Behind each side panel of a field robot lies a 38 kg battery that slides out sideways, and a removable cover must close its opening flush, so that leaves do not catch. Taking the battery's middle as datum along the machine and the ground for height, the pack stands from 774 to 979 mm up and is 723 mm long over its ears, whose screws lie 345 mm to each side; a roof screw 300 mm to the rear and 1,000 mm up must be reached through the same opening. The panel is 2 mm sheet, flat from 710 to 1,075 mm up and leaning 6°, and a ledge with M6 threads will be fitted behind it to suit the cover. A bought recessed pull, 100 x 36 mm with a 120 x 56 mm flange, goes in the cover's middle. Yearly need: 80.

Pack, ear screws and roof screw together set the size. A cover of 900 x 300 mm, centred 896 mm up and resting 22 mm on a ledge all round, leaves 856 x 256 mm clear. That runs from about 769 to 1,023 mm in height: under the pack's base and above the roof screw. Past each ear some 65 mm is left for a hand and a driver.

The cover is laser-cut from 2 mm aluminium 5052, the panel's own thickness, so it lies flush without any bend. Corners have a 20 mm radius.

Six 6.6 mm holes take M6 screws, three along each long edge and 410 mm apart. The middle pair keeps the long edges from bowing out between the corners. The opening for the pull is 0.6 mm larger than its body, and the pull's flange covers the gap.

The model, in build123d:

```python
"""Hatch."""

from functools import cache
from build123d import *

Z = Vector(0, 0, 1)
CLEAR = {3: 3.4, 4: 4.5, 5: 5.5, 6: 6.6, 8: 9, 10: 11, 12: 13.5, 16: 17.5}  # clearance holes
SKIN = 2
HATCH_L = 900
HATCH_H = 300
HATCH_LIP = 22
PULL_W = 100
PULL_H = 36
UP = (Align.CENTER, Align.CENTER, Align.MIN)


def on(point, way=Z, x=None):
    """A place whose z points along way."""
    return Plane(origin=point, z_dir=way, x_dir=x).location


def drill(d, depth, points, way=-Z):
    """Holes that start at points and run along way."""
    with Locations(*[on(p, way) for p in points]):
        Cylinder(d / 2, depth, align=UP, mode=Mode.SUBTRACT)


def at_z(z, points):
    return [(x, y, z) for x, y in points]


HATCH_SCREWS = [(i * (HATCH_L / 2 - 40), j * (HATCH_H - HATCH_LIP) / 2) for i in (-1, 0, 1) for j in (-1, 1)]


@cache
def make_hatch():
    """It lies flush in the side panel. Its origin is the middle of its outer face, abreast of the battery's middle and 896 mm above the ground; x runs along the machine, and z points out of the panel"""
    with BuildPart() as hatch:
        with BuildSketch():
            RectangleRounded(HATCH_L, HATCH_H, 20)
            RectangleRounded(PULL_W + 0.6, PULL_H + 0.6, 6, mode=Mode.SUBTRACT)
        extrude(amount=-SKIN)
        drill(CLEAR[6], SKIN, at_z(0, HATCH_SCREWS))
    return hatch.part


result = make_hatch()
```
